This lid closes a cable plug's cast body, completes its shield and holds its circuit card down. Datum: cage stop, plug's underside, mid-width; x toward the nose, z up, in mm.
- Body: rebate 12.05 wide with its floor at z 7.6; a bridge over the nose from x 44.5, underside z 7.6, with room below it to x 46.1. The wall at x 36.1–37.1 has a card slot 9.8 wide, open at the top, for the lid to close down to the card. Top face at z 8.55.
- Head behind x 0: up to 14 wide, rear face x −9.
- Two M1.6 screws at x −4.6, y ±5, heads 2.8×0.8.
- Card: top face z 3.25, edges at y ±5.4, free for contact at x 19–21 and 32.8–35.2.
- Cable axis z 4.8: foil-wrapped braid Ø6.8, x −5 to −0.7, to be gripped all round; soft boot neck Ø7.7 behind x −6.5. Between them, bare braid Ø5.6 to x −5.5, then a ferrule's flange Ø7.2 to x −5.2, which bears on a rib behind it.
- Earthing band: 0.06 thick, round the body at x 0.4–9.5 and below its faces, with room for its finger tips to spring in at x 0.4–1; two tabs 1.6 wide at y ±3.6 press 0.5 into the top, tips at x 5.
- Label 31.5×11×0.1, centred at x 26.75.
- 200,000 a year.

Die-cast zinc, nickel-plated, suits a thin conductive lid with many small features on its underside; the plate is at most 0.95 mm thick inside the cage.

A 10 mm wide hook wedges under the nose bridge with 0.04 mm of interference, so only the head needs screws. Their heads sit 0.1 mm below the surface. Four pads reach down to the card's edges, also 0.04 mm too far: the lid bows slightly and keeps a card of the full 1 mm pressed down. Such board commonly varies by 0.1 mm either way, so a 0.9 mm card isn't pressed: it can lift by 0.06 mm before the pads stop it. A 1.1 mm card bows the lid by 0.14 mm, which lifts the label 0.09 mm above the body's top face. The pads must therefore end higher, at z 3.75, and carry self-adhesive silicone foam 0.8 mm thick: a 0.9 mm card squeezes it to 0.6 mm, a 1.1 mm card to 0.4 mm.

A saddle reaches to the cable's axis and closes a 6.5 mm seat round the 6.8 mm foil. That grips the shield all round.

The pits for the band's tabs go down to z 7.8, which would leave only 0.2 mm of plate. A spigot under them, down to z 7.0, restores 0.8 mm. The label's recess is 0.15 mm deep, so a 0.1 mm label stays below the face that enters the cage, unless a thick card bows the lid as drawn.

CAD program (CadQuery, mm):

```python
"""Top shell."""

import math

import cadquery as cq

BODY_W, BODY_H, NOSE_X = 13.55, 8.55, 47.5
OPEN_X = NOSE_X - 10.4
CARD_Z = 2.25
CARD_T = 1
TONGUE_W = 9.2
CARD_TOP = CARD_Z + CARD_T
HEAD_X = -9
HEAD_W = 13.9
HEAD_TOP = 9.5
SEAM = 7.6
LID_W = 11.8
BRIDGE_X = 44.5
EDGE_R = 0.4
DRAFT_OUT, DRAFT_IN, PLAY = 0.75, 1.5, 0.1
GAP, RUN_GAP = 0.15, 0.25  # clearances where the scatter of two or three pieces adds up
LABEL_X = 26.75
LABEL_L = 31.5
LABEL_SINK = 0.15
SCREW_X = -4.6
SCREW_Y = 5
SCREW_Z = 8.6
SCREW_HEAD_D = 2.8
SCREW_HOLE = 1.9
ROOM_W = 11.4
WALL_X = 36.1
HOOK_L, HOOK_W, HOOK_T, CEILING = 1.3, 10, 0.8, 7
PADS, PAD_Y, PAD_W = ((19, 21), (32.8, 35.2)), 5.05, 1
NIP = 0.04  # at the pads and again at the hook: the thin top shell bows by this, and springs the card onto its ledges
BAND_END = 9.5
BAND_SINK = 0.1
TIP_SINK = 0.25
TIP_ROOM = 1.4
LANCE_ROOT, LANCE_X, LANCE_Y, LANCE_L, LANCE_W, LANCE_GAP = 6.6, 6.4, 3.6, 1.5, 1.6, 0.2
LANCE_ANGLE, LANCE_PIT = 18, 7.8
LANCE_TIP_X = LANCE_X - LANCE_L * math.cos(math.radians(LANCE_ANGLE))
AXIS_Z = 4.8
NECK_D = 7.7
JACKET_END = -6.5
FLANGE_L = 1.5
BRAID_D = 5.6
FOIL_D = 6.8
FOIL_X = -5
FOIL_END = -0.7
FERRULE_X = -5.5
FERRULE_RIM = 7.2
CLAMP_X, CLAMP_W, SQUEEZE = -3.3, 8.4, 0.3  # off the diameters of the foil and of the boot's neck


def block(x0, x1, width, z0, z1, draft=0, ys=(0,)):
    """A pad or pocket at each of ys, full size at z0 and narrower at z1."""
    plane = cq.Plane(origin=((x0 + x1) / 2, 0, z0), xDir=(1, 0, 0), normal=(0, 0, z1 - z0))
    return (
        cq.Workplane(plane)
        .pushPoints([(0, y) for y in ys])
        .rect(x1 - x0, width)
        .extrude(abs(z1 - z0), taper=draft)
    )


def barrel(d, x0, x1):
    """A cylinder on the cable's axis."""
    return cq.Workplane("YZ", origin=(x0, 0, AXIS_Z)).circle(d / 2).extrude(x1 - x0)


def both(y):
    return (-y, y)


def cable_seats():
    """The cable's way into the head as (diameter, from, to): the boot's neck, the rib, the ferrule's flange, the foil and its clamp."""
    rib = JACKET_END + GAP
    return [(NECK_D - SQUEEZE, HEAD_X - 2, rib), (BRAID_D + 2 * PLAY, rib, FERRULE_X), (FERRULE_RIM + 2 * PLAY, FERRULE_X, FOIL_X),
            (FOIL_D + PLAY, FOIL_X, CLAMP_X), (FOIL_D - SQUEEZE, CLAMP_X, FOIL_END + PLAY)]


lid_end = BRIDGE_X - 2 * PLAY
shell = (
    cq.Workplane("XY", origin=(HEAD_X / 2, 0, SEAM))
    .placeSketch(cq.Sketch().rect(-HEAD_X, HEAD_W).vertices().fillet(EDGE_R))
    .extrude(HEAD_TOP - SEAM, taper=DRAFT_OUT)
    .faces(">Z").edges().fillet(0.3)
)
for x0, x1, sink in ((-1, TIP_ROOM, TIP_SINK), (TIP_ROOM, BAND_END + PLAY, BAND_SINK), (BAND_END + PLAY, lid_end, 0)):
    shell = shell.union(block(x0, x1, LID_W, SEAM, BODY_H - sink))
shell = shell.cut(
    block(LABEL_X - LABEL_L / 2 - 0.3, LABEL_X + LABEL_L / 2 + 0.3, BODY_W, BODY_H, BODY_H - LABEL_SINK)
)  # the label's recess

# Underside
shell = shell.union(
    block(WALL_X, OPEN_X + PLAY, TONGUE_W + 2 * PLAY, SEAM, CARD_TOP + RUN_GAP, DRAFT_IN)
)  # fence over the card
for x0, x1 in PADS:
    shell = shell.union(block(x0, x1, PAD_W, SEAM, CARD_TOP - NIP, DRAFT_IN, both(PAD_Y)))  # pads on the card's edges
roots = cq.selectors.BoxSelector((WALL_X - 0.1, -0.1, SEAM - 0.1), (OPEN_X + PLAY + 0.1, 0.1, SEAM + 0.1))
shell = shell.edges(roots).fillet(0.3)

hook_end, hook_top = BRIDGE_X + HOOK_L, SEAM + NIP
hook = (
    cq.Workplane("XZ")
    .polyline([(lid_end - HOOK_L, hook_top), (lid_end - HOOK_L + PLAY, SEAM - HOOK_T), (hook_end - PLAY, SEAM - HOOK_T),
               (hook_end, SEAM - RUN_GAP), (hook_end - HOOK_L / 2, hook_top)])
    .close()
    .extrude(HOOK_W / 2, both=True)
)
shell = (
    shell.union(hook)  # hook that wedges under the bridge
    .union(block(FOIL_END, LANCE_ROOT + 1, ROOM_W - 1.3, SEAM, CEILING, DRAFT_IN))  # spigot
    .union(block(CLAMP_X, FOIL_END + PLAY, CLAMP_W, SEAM, AXIS_Z, DRAFT_IN))  # clamp that closes the seat round the foil
    .union(block(HEAD_X, JACKET_END - FLANGE_L, NECK_D, SEAM, CEILING, DRAFT_IN))
)
for seat in cable_seats():
    shell = shell.cut(barrel(*seat))
shell = shell.cut(
    block(LANCE_TIP_X - PLAY / 2, LANCE_ROOT, LANCE_W + 2 * LANCE_GAP, BODY_H, LANCE_PIT, DRAFT_IN, both(LANCE_Y))
)  # pits for the band
shell = (
    shell.faces(">Z").workplane(origin=(0, 0, 0))
    .pushPoints([(SCREW_X, y) for y in both(SCREW_Y)])
    .cboreHole(SCREW_HOLE, SCREW_HEAD_D + 3 * PLAY, HEAD_TOP - SCREW_Z)
)

result = shell
```
